A small gearmotor sets the cutting height of a robotic mower through one pair of spur gears. Design the motor's gear.

- Mating gear: acetal, 33 teeth, module 1, 20°, 5 mm wide, 25 mm between axes. Backlash of the pair: 0.15 mm, shared equally.
- Motor shaft: 4 mm, with one flat 1.5 mm from its axis. The flat starts level with the mating gear's lower face and is 5 mm long.
- Two screw heads end 0.6 mm below that face, under the teeth. A lid lies 2.5 mm above the upper face.
- Torque: 0.1 N m, both ways, for some seconds at a time.
- Inside a closed box; quiet running is wanted.
- 30,000 a year.

With 25 mm between axes and 33 teeth opposite, module 1 leaves 17 teeth. At 0.1 N m the tooth force is 100 / 8.5 = 12 N, and over a 5 mm face the root stress is 12 / (5 x 1 x 0.3) = 8 MPa. Acetal carries that easily, runs quietly and needs no machining when moulded.

The gear is as wide as its mate and flush with it, so it clears the screw heads by 0.6 mm. Each tooth is 0.075 mm thinner than nominal, half of the pair's backlash.

The bore copies the shaft's flat and is 0.04 mm tight, so the gear is pressed on without a screw. The end of the flat stops it at the right height.

A ring-shaped recess from the top leaves a hub and a toothed rim, each about 1.7 mm thick, on a 2.6 mm web. Such even walls keep the teeth round as the part cools.

The part in FreeCAD (millimetres):

```python
"""Lift pinion."""

import math
import FreeCAD as App
import Part
from FreeCAD import Vector

PINION_TEETH = 17
MODULE = 1
GEAR_FACE = 5


def turned(profile):
    """The outline (r, z) revolved about the Z axis."""
    points = [Vector(r, 0, z) for r, z in profile]
    face = Part.Face(Part.makePolygon(points + points[:1]))
    return face.revolve(Vector(0, 0, 0), Vector(0, 0, 1), 360)


def flatted(d, flat, z0, z1):
    """A shaft or bore with one flat, so far from its axis."""
    rod = Part.makeCylinder(d / 2, z1 - z0, Vector(0, 0, z0))
    slab = Part.makeBox(d + 2, d, z1 - z0 + 2, Vector(-d / 2 - 1, flat - d, z0 - 1))
    return rod.common(slab)


def teeth(count, z0, z1):
    """Involute teeth of 20 degrees, with 0.15 of backlash in the pair; one tooth points to +x."""
    pitch, slope = count * MODULE / 2, math.radians(20)
    base, root = pitch * math.cos(slope), pitch - 1.25 * MODULE

    def involute(r):
        a = math.acos(min(base / r, 1))
        return math.tan(a) - a

    def at(r, a):
        return Vector(r * math.cos(a), r * math.sin(a), z0)

    def spline(points):
        curve = Part.BSplineCurve()
        curve.interpolate(points)
        return curve.toShape()

    radii = [max(base, root) + (pitch + MODULE - max(base, root)) * k / 4 for k in range(5)]
    flank = [(r, (math.pi * MODULE / 2 - 0.075) / (2 * pitch) + involute(pitch) - involute(r)) for r in radii]
    step = math.tau / count
    edges = []
    for k in range(count):
        mid = k * step
        up = [at(r, mid - a) for r, a in flank]
        down = [at(r, mid + a) for r, a in reversed(flank)]
        gap = [
            down[-1],
            at(root, mid + flank[0][1] + 0.01),
            at(root, mid + step - flank[0][1] - 0.01),
            at(flank[0][0], mid + step - flank[0][1]),
        ]
        edges += [spline(up), Part.makeLine(up[-1], down[0]), spline(down)]
        edges += [Part.makeLine(a, b) for a, b in zip(gap, gap[1:])]
    return Part.Face(Part.Wire(edges)).extrude(Vector(0, 0, z1 - z0))


def make_lift_pinion():
    pinion = teeth(PINION_TEETH, 0, GEAR_FACE)
    pinion = pinion.cut(turned([(3.7, 2.6), (5.6, 2.6), (5.7, GEAR_FACE + 1), (3.6, GEAR_FACE + 1)]))
    pinion = pinion.cut(flatted(3.96, 1.48, -1, 6))
    return pinion


result = make_lift_pinion()
Part.show(result)
```
